Fire door for a stove, 2,000 a year: shows the fire, seals on rope, admits primary air, opens 90° or more, lifts off. Datum: front's outer face, centreline, latch height; mm, "out" is toward the user.
- Seal ridge: 6 wide, 11.5 out, middle line x ±206, z −199.5 to 204.5, R20. Squeeze a 10 mm square rope by a quarter.
- Hinge pins: 6 diameter, x −224, 10 out, standing 18 above washers at z −184.5 and 188.5, on lugs 15 wide, 20 high.
- Latch lever: 8 thick, M6 pivot 29 out at z 0, beside the door's right edge at x 231; lifts 28° and needs stops. Pull: about 350 N.
- Air strip: 322 × 16, twelve 10 mm holes from x ±35 at 21.5 pitch, z −180; slides 10.75 on an 8 mm sleeve.
- Front's bar: z −163.5 to −152, 5 out; primary air must stay below it.
- Glass ceramic, 4 thick, on 2.2 mm of squeezed tape.

Relief outside and a dozen seats inside make this a sand casting in grey iron, cast face down: a 6 mm plate, 462 × 425 mm.

- **Seal:** the groove's floor is 19 mm out. The ridge leaves 7.5 mm for the 10 mm rope, a squeeze of 25%.
- **Hinges:** two knuckles, bored 6.3 mm, drop over the pins; notches behind the edge clear the lugs.
- **Window:** 362 × 306 mm under an arched head. Five bosses carry clips, which hold the pane without clamping it hard.
- **Air:** twelve drilled holes lie in a channel 2 mm deep. A pad behind brings the iron there to 8 mm and gives the strip a flat seat. The ends of a slot stop the sleeve.
- **Shelf:** it guides the strip and reaches back to the front's face, about 2 mm under the bar, so most of the air has to go below the fire.
- **Latch:** a barrel at the right edge gives the pivot its thread, and two lugs on the edge stop the lever.

The part in CadQuery (millimetres):

```python
"""Fire door, drawn where it stands in the stove: z is up from the floor, out is -Y, and the brief's datum lies at x 0, y -200, z 402."""

import cadquery as cq
from math import asin, cos, radians, sin, sqrt, tan

HALF_W = 251
HALF_D = 200
PLATE = 6
DRAFT = 1.5
SLOPE = tan(radians(DRAFT))
PLINTH_H = 21
BASE_Z = 165
DOOR_FOOT, DOOR_HEAD, LATCH_Z = 192, 617, 402
WINDOW_HALF, SILL, CROWN, CORNER_R, CROWN_R = 181, 264, 570, 105, 700
DOOR_HALF, DOOR_BACK, DOOR_GAP, DOOR_RIM = 231, 19, 5, 5.5
DOOR_FACE = DOOR_BACK + PLATE
BEAD_W = 24
BEAD_H = 10
SILL_FLAT = 105
SILL_RISE = 14
ROPE = 10
ROPE_X = 206
ROPE_R = 20
GROOVE_WALL = 4.5
HINGE_X = -224
HINGE_OUT = 10
HINGE_H = 20
DOOR_LIFT = 21
KNUCKLE_H, KNUCKLE_GAP, KNUCKLE_BORE = 26, 1.5, 6.3
WASHER_D = 12
WASHER_T = 1.6
GLASS = 4
GASKET = 3
GASKET_SQUEEZE = 0.8
PAD = 1
SEAL = GASKET - GASKET_SQUEEZE
CLIP_W = 12
CLIP_REACH = 14
CLIP_BOSS = SEAL + GLASS + PAD
PIVOT_OUT, BOSS_R, BOSS_L = 29, 13, 19
LEVER_STOPS, STOP_OUT, TOP_STOP_H = (-14, 9), 8, 10  # faces of the lugs on the door's edge, above the latch's axis, and their sizes
LEVER_T = 8
BUSH_D = 8
SEAT_X = DOOR_HALF - (PIVOT_OUT - WASHER_D / 2 - DOOR_BACK) * SLOPE
AIR_Z, AIR_D, AIR_FIRST, AIR_PITCH, AIR_COUNT = 222, 10, 35, 21.5, 6
AIR_HOLES = [s * (AIR_FIRST + i * AIR_PITCH) for s in (-1, 1) for i in range(AIR_COUNT)]
AIR_STROKE, CHANNEL_L, CHANNEL_W, CHANNEL_DEPTH = AIR_PITCH / 2, 308, 19, 2
AIR_PAD = LEVER_T + CHANNEL_DEPTH - PLATE  # the door is as thick here as a lever
STRIP_L = 322
STRIP_W = 16
TAP_DRILL = {5: 4.2, 6: 5, 8: 6.8}

# centre of the right corner of the window's three-centre arch
SHOULDER_X = WINDOW_HALF - CORNER_R
SHOULDER_Z = CROWN - CROWN_R + sqrt((CROWN_R - CORNER_R) ** 2 - SHOULDER_X ** 2)


def front(out, x=0, z=0):
    """A workplane parallel to the stove's front, facing outward."""
    return cq.Workplane("XZ", origin=(x, -HALF_D - out, z))


def drafted(depth, x0, x1, z0, z1, r=0, out=DOOR_BACK):
    """A block that narrows away from its plane; a negative depth runs towards the stove."""
    panel = cq.Sketch().push([((x0 + x1) / 2, (z0 + z1) / 2)]).rect(x1 - x0, z1 - z0).reset()
    if r:
        panel = panel.vertices().fillet(r).reset()
    return front(out).placeSketch(panel).extrude(depth, taper=DRAFT)


def opening(x0, x1, z0, z1, r=0):
    """A cutter for the door's back that widens away from the parting plane, where it has the given size."""
    grow = DOOR_BACK * SLOPE
    return drafted(DOOR_BACK, x0 - grow, x1 + grow, z0 - grow, z1 + grow, r + grow if r else 0, out=0)


def arch(plane, foot, grow=0):
    """The arch's line, from its right foot to its left."""
    half = WINDOW_HALF + grow
    reach = (CORNER_R + grow) / (CROWN_R - CORNER_R)
    x = SHOULDER_X * (1 + reach)
    z = SHOULDER_Z + (SHOULDER_Z - CROWN + CROWN_R) * reach
    return (
        plane.moveTo(half, foot)
        .lineTo(half, SHOULDER_Z)
        .tangentArcPoint((x, z), relative=False)
        .threePointArc((0, CROWN + grow), (-x, z))
        .tangentArcPoint((-half, SHOULDER_Z), relative=False)
        .lineTo(-half, foot)
    )


def window(plane, grow):
    """The fire window's sill sweeps up at both ends."""
    run = WINDOW_HALF - SILL_FLAT
    r = (run ** 2 + SILL_RISE ** 2) / (2 * SILL_RISE)
    centre_z = SILL + r
    r += grow
    turn = asin((run + grow) / r)
    x, z = SILL_FLAT + r * sin(turn / 2), centre_z - r * cos(turn / 2)
    foot = centre_z - r * cos(turn)
    return (
        arch(plane, foot, grow)
        .threePointArc((-x, z), (-SILL_FLAT, SILL - grow))
        .lineTo(SILL_FLAT, SILL - grow)
        .threePointArc((x, z), (WINDOW_HALF + grow, foot))
        .close()
    )


def rope_line(grow):
    inset = DOOR_RIM + ROPE / 2 - grow
    return -ROPE_X - grow, ROPE_X + grow, DOOR_FOOT + inset, DOOR_HEAD - inset, ROPE_R + grow


def bore(at, out, d, depth, tap=0, thread=0, sink=0):
    """The cutter of a screw or hole; out points out of the work."""
    r, mouth = d / 2, (tap or d) / 2
    top = [(sink / 2 + 1, 1), (mouth, mouth - sink / 2)] if sink else [(mouth, 1)]
    step = [(mouth, -thread), (r, -thread)] if tap else []
    section = cq.Workplane("XZ").polyline([(0, 1), *top, *step, (r, -depth), (0, -depth - 0.3 * d)]).close()
    return section.revolve(360, (0, 0, 0), (0, 1, 0)).val().moved(cq.Plane(origin=at, normal=out).location)


def tapped(at, out, size, thread):
    return bore(at, out, TAP_DRILL[size], thread + size / 3, size, thread)


# clip screws round the window: (across, height)
clip_r = CORNER_R + CLIP_REACH
right = [
    (WINDOW_HALF + CLIP_REACH, 340),
    (SHOULDER_X + clip_r * cos(radians(50)), SHOULDER_Z + clip_r * sin(radians(50))),
]
DOOR_CLIPS = right + [(-x, z) for x, z in right] + [(0, SILL - CLIP_REACH)]

# undersides of the hinges' washers, and of the door's knuckles at their roots
hinges = [
    z - (HINGE_OUT + 1 - WASHER_D / 2) * SLOPE
    for z in (DOOR_FOOT + 4 + HINGE_H, DOOR_HEAD - KNUCKLE_H - 2)
]
low, high = (z + WASHER_T - (DOOR_BACK - HINGE_OUT - WASHER_D / 2) * SLOPE for z in hinges)
hinge_edge = -ROPE_X - ROPE / 2 - GROOVE_WALL
edge = (-DOOR_HALF, DOOR_HALF, DOOR_FOOT, DOOR_HEAD, 3)

# plate with its window
door = drafted(PLATE, *edge).cut(window(front(DOOR_FACE), PLATE * SLOPE).extrude(-PLATE, taper=DRAFT))
door = door.faces("<Y").edges().fillet(1.8)

# the half-round bead that frames the arch
foot = BASE_Z + PLINTH_H
x0, x1 = 2, 2 + BEAD_W
bead = (
    cq.Workplane(cq.Plane(origin=(WINDOW_HALF, -HALF_D - DOOR_FACE, foot), xDir=(1, 0, 0), normal=(0, 0, -1)))
    .moveTo(x0, 0)
    .threePointArc(((x0 + x1) / 2, BEAD_H), (x1, 0))
    .lineTo(x1, -3)
    .lineTo(x0, -3)
    .close()
    .sweep(arch(front(DOOR_FACE), foot))
)

# the barrel that carries the latch
top = PIVOT_OUT + BOSS_R
barrel_section = (
    cq.Sketch()
    .polygon([
        (DOOR_BACK + 2, -BOSS_R - 1),
        (top, -BOSS_R + 0.2),
        (top, BOSS_R - 0.2),
        (DOOR_BACK + 2, BOSS_R + 1),
        (DOOR_BACK + 2, -BOSS_R - 1),
    ])
    .vertices(">X")
    .fillet(BOSS_R - 1.5)
    .reset()
)
barrel = (
    cq.Workplane(cq.Plane(origin=(HALF_W, -HALF_D, LATCH_Z), xDir=(0, -1, 0), normal=(-1, 0, 0)))
    .placeSketch(barrel_section)
    .extrude(HALF_W)
)
barrel_end = (
    cq.Workplane("XY", origin=(DOOR_HALF - BOSS_L, -HALF_D - DOOR_FACE, LATCH_Z))
    .polyline([(-4, 10), (8, -20), (40, -20), (40, 10)])
    .close()
    .extrude(2 * BOSS_R, both=True)
)
body = drafted(30, *edge)
door = door.union(bead.intersect(body)).union(barrel.intersect(barrel_end).intersect(body))

# rope groove and rim, notched for the hinges
land = drafted(-CLIP_BOSS, *edge).cut(opening(*rope_line(ROPE / 2)))
rim = drafted(DOOR_GAP - DOOR_BACK, *edge).cut(
    opening(DOOR_RIM - DOOR_HALF, DOOR_HALF - DOOR_RIM, DOOR_FOOT + DOOR_RIM - 0.5, DOOR_HEAD - DOOR_RIM + 0.5)
)
land = (
    land.union(rim)
    .cut(opening(-HALF_W, hinge_edge, foot, low))
    .cut(opening(-HALF_W, hinge_edge, high - WASHER_T - HINGE_H - DOOR_LIFT, high))
)
groove_wall = drafted(-CLIP_BOSS, *rope_line(-ROPE / 2)).cut(opening(*rope_line(-ROPE / 2 - GROOVE_WALL - 1)))
door = door.union(land).union(groove_wall)

# clip bosses
door = door.union(
    front(DOOR_BACK).pushPoints(DOOR_CLIPS).circle(CLIP_W / 2 - 0.2).extrude(-CLIP_BOSS, taper=DRAFT)
)

# hinge knuckles
for span in ((low, low + KNUCKLE_H), (high, DOOR_HEAD - 1)):
    block = drafted(KNUCKLE_GAP - DOOR_BACK, -DOOR_HALF, hinge_edge, *span)
    door = door.union(block.faces(">Y").edges("<X").fillet(6.5))

# lugs that stop the lever while the door is open
stop_low, stop_high = (LATCH_Z + z for z in LEVER_STOPS)
for span in ((stop_low - PLATE, stop_low), (stop_high, stop_high + TOP_STOP_H)):
    door = door.union(drafted(-STOP_OUT, DOOR_HALF - 3, DOOR_HALF + STOP_OUT, *span))

# the air channel, with a brow over it
for length, width in ((CHANNEL_L, CHANNEL_W), (54, 40)):
    door = door.cut(front(DOOR_FACE, z=AIR_Z).slot2D(length, width).extrude(-CHANNEL_DEPTH, taper=35))
end, z = CHANNEL_L / 2 - 2, CHANNEL_W / 2 + 4
line = cq.Wire.makePolygon([
    cq.Vector(x, -HALF_D - DOOR_FACE, AIR_Z + up)
    for x, up in ((end, z), (32, z), (0, z + 14), (-32, z), (-end, z))
]).fillet(36)
brow_section = (
    cq.Sketch()
    .polygon([(-3.5, -1), (3.5, -1), (3, 3.5), (-3, 3.5), (-3.5, -1)])
    .vertices(">Y")
    .fillet(2.8)
    .reset()
)
brow = (
    cq.Workplane(cq.Plane(origin=(end, -HALF_D - DOOR_FACE, AIR_Z + z), xDir=(0, 0, 1), normal=(1, 0, 0)))
    .placeSketch(brow_section)
    .sweep(cq.Workplane(obj=line))
)
door = door.union(brow)

# seat of the slide
seat_l, seat_w = STRIP_L + 3 * AIR_STROKE, STRIP_W + 5
door = door.union(drafted(-AIR_PAD, -seat_l / 2, seat_l / 2, AIR_Z - seat_w / 2, AIR_Z + seat_w / 2))

# a shelf guides the slide and reaches under the front's bar
shelf_l, shelf_z = 2 * ROPE_X - ROPE - 2, AIR_Z + STRIP_W / 2 + 1
door = door.union(drafted(-DOOR_BACK, -shelf_l / 2, shelf_l / 2, shelf_z, shelf_z + PLATE, 2))

# the slot's ends stop the bush; it widens both ways from the parting plane
for depth in (PLATE, -AIR_PAD - 1):
    grow = 2 * abs(depth) * SLOPE
    door = door.cut(
        front(DOOR_BACK + depth, AIR_STROKE / 2, AIR_Z)
        .slot2D(AIR_STROKE + BUSH_D + grow, BUSH_D + 2 + grow)
        .extrude(-depth, taper=DRAFT)
    )

hinge_y = -HALF_D - HINGE_OUT
holes = [
    bore((HINGE_X, hinge_y, hinges[0] + WASHER_T), (0, 0, -1), KNUCKLE_BORE, DOOR_LIFT),
    bore((HINGE_X, hinge_y, DOOR_HEAD), (0, 0, 1), KNUCKLE_BORE, KNUCKLE_H + 2),
    tapped((SEAT_X, -HALF_D - PIVOT_OUT, LATCH_Z), (1, 0, 0), 6, 9.8),
]
holes += [tapped((x, -HALF_D - DOOR_BACK + CLIP_BOSS, z), (0, 1, 0), 5, 8.2) for x, z in DOOR_CLIPS]
holes += [
    bore((x, -HALF_D - DOOR_FACE + CHANNEL_DEPTH, AIR_Z), (0, -1, 0), AIR_D, LEVER_T + 1, sink=AIR_D + 2)
    for x in AIR_HOLES
]
for hole in holes:
    door = door.cut(hole)

result = door
```
